Above the cooking surface of a gas grill hangs a rod rack for keeping food warm. This part holds its left end on the grill's fixed side wall.

Requirements, from the axis of the rack's rearmost rod at rest, and from the side wall's inner face:
- The rack has 6 mm rods every 22 mm. The rearmost and the one 88 mm in front of it, at the same height, end 2.5 mm from the wall. The others end 13.5 mm from it.
- Clearance holes for two 4.2 mm sheet screws in the wall: 19 mm forward and 33 mm down; 2 mm back and 54 mm down.
- A rear wall stands 11.5 mm behind. A roof starts there 49 mm up and rises 20 degrees forward.
- The hood's pivot has a disc on the side wall's inner face, 56 mm across and 3 mm thick, centred 98 mm forward and 67 mm down. Its nuts and bolt stand up to 15 mm in from the wall. The hook of a 4.2 mm wire spring comes through the wall 5 mm forward and 71 mm down, and reaches 12 mm in.
- The cook tips the rack up 40 degrees to reach the food below. It must stay there by its own weight, and lift out without tools.
- Food on the front edge gives 43 N down at the forward long rod and 14 N up at the rear one.
- Heat, fat and smoke. 1,500 a year.

Only the two long rods can be used as supports, so the holding plate has to stand between their ends and those of the short rods. A 10 mm joggle puts it there. The short rods clear it by 2 mm, and the long ones reach 9 mm into and past its inner face. The lower flange lies flat on the wall and takes the two screws.

It is 1.5 mm 304, laser cut with all its slots and then bent twice, so the slots need no machining.

The rear rod lies in a slot that rises 15 degrees forward. The slot's roof takes the 14 N of uplift. Drawn 18 mm forward, the rod reaches a 6.5 mm mouth and can be lifted out. For tilting, the rack is drawn forward, and the other long rod rides up the plate's front edge. At 40 degrees the cook pushes it 18 mm back down the same slope into a hooked notch, and the rack's weight keeps it there. It must not be let go sooner: drawn fully forward, the rod stands 2 mm clear of the notch's lower lip, and the rack would fall. Nor does it slide in by itself, as 15 degrees overcomes a friction of only 0.27, and dry stainless steel has about 0.5.

The model, in FreeCAD:

```python
"""Left rack rest, in the grill's coordinates: x = 0 is the grill's middle, +y the rear and +z up. Pairs in the constants are (y, z); the slots' corners are measured forward along the slope and up square to it, from a rod's axis.

The rear rod's axis at rest is at y = 500, z = 441, and the side wall's inner face at x = -510.5.
"""

from math import cos, radians, sin

import FreeCAD as App
import Part
from FreeCAD import Vector

T = 1.5
PILOT = 3.3
CHEEK = 512
LINER = (513, 493)
ROOF = (430, 523)
RACK_SCREWS = [(481, 408), (502, 387)]
RACK_PIVOT = (500, 441)
RACK_L = 168
RACK_D = 6
RACK_PITCH = 22
RACK_STAY, RACK_TILT, RACK_SLIDE, RAMP = 4, 40, 18, 165  # rods counted from the pivot; lock angle; the slots' length and slope


def step(point, angle, length):
    return point[0] + length * cos(radians(angle)), point[1] + length * sin(radians(angle))


def on_ramp(pin, forward, up):
    return step(step(pin, RAMP, forward), RAMP - 90, up)


def make_right_rack_rest():
    """The rack's pivot rod lies in a sloping slot. Lifted, its stay rod rides up the tower and is pushed back into the lock; drawn forward, it comes free."""
    x, back, r = CHEEK - T, LINER[0] - 4, RACK_D / 2
    level, raised = (step(RACK_PIVOT, 180 - tilt, RACK_STAY * RACK_PITCH) for tilt in (0, RACK_TILT))
    pivot = [(RACK_SLIDE - r - 0.5, 9), (RACK_SLIDE - r - 0.5, r + 0.5), (-r, r + 0.5), (-r, -r), (RACK_SLIDE + r, -r), (RACK_SLIDE + r, 4)]
    lock = [(-8, 9), (RACK_SLIDE + 5, 9), (RACK_SLIDE + 5, r), (-r, r), (-r, -r - 0.5), (RACK_SLIDE - 5, -r - 0.5)]
    seat = [(-r - 1.5, -r), (RACK_SLIDE + 6, -r)]
    slots = [on_ramp(pin, *p) for pin, points in ((RACK_PIVOT, pivot), (raised, lock), (level, seat)) for p in points]
    outline = [(back, 379), (back, RACK_PIVOT[1] + 7), *slots, (slots[-1][0], 406), (465, 406), (496, 379)]

    # The bent sheet, with bends of radius T inside and 2 * T outside
    def line(*points):
        return Part.makePolygon([Vector(px, back, pz) for px, pz in points]).Edges

    def bend(centre, radius, start, end):
        points = [step(centre, angle, radius) for angle in (start, (start + end) / 2, end)]
        return Part.Arc(*[Vector(px, back, pz) for px, pz in points]).toShape()

    lower, upper = (x - 2 * T, 418 - 2 * T), (x - 10 + T, 418 + T)
    profile = Part.Wire([
        *line((x, 379), (x, 418 - 2 * T)),
        bend(lower, 2 * T, 0, 90),
        *line((x - 2 * T, 418), (x - 10 + T, 418)),
        bend(upper, T, 270, 180),
        *line((x - 10, 418 + T), (x - 10, ROOF[1]), (x - 10 - T, ROOF[1]), (x - 10 - T, 418 + T)),
        bend(upper, 2 * T, 180, 270),
        *line((x - 10 + T, 418 - T), (x - 2 * T, 418 - T)),
        bend(lower, T, 90, 0),
        *line((x - T, 418 - 2 * T), (x - T, 379), (x, 379)),
    ])
    sheet = Part.Face(profile).extrude(Vector(0, -RACK_L, 0))

    # The side view, with its slots and screw holes
    side = Part.Face(Part.makePolygon([Vector(0, y, z) for y, z in [*outline, outline[0]]])).extrude(Vector(x, 0, 0))
    side = side.makeFillet(1, [edge for edge in side.Edges if edge.Length > x - 1])
    holes = [Part.makeCylinder(PILOT / 2, x, Vector(0, y, z), Vector(1, 0, 0)) for y, z in RACK_SCREWS]
    return sheet.common(side.cut(holes))


result = make_right_rack_rest().mirror(Vector(0, 0, 0), Vector(1, 0, 0))
Part.show(result)
```
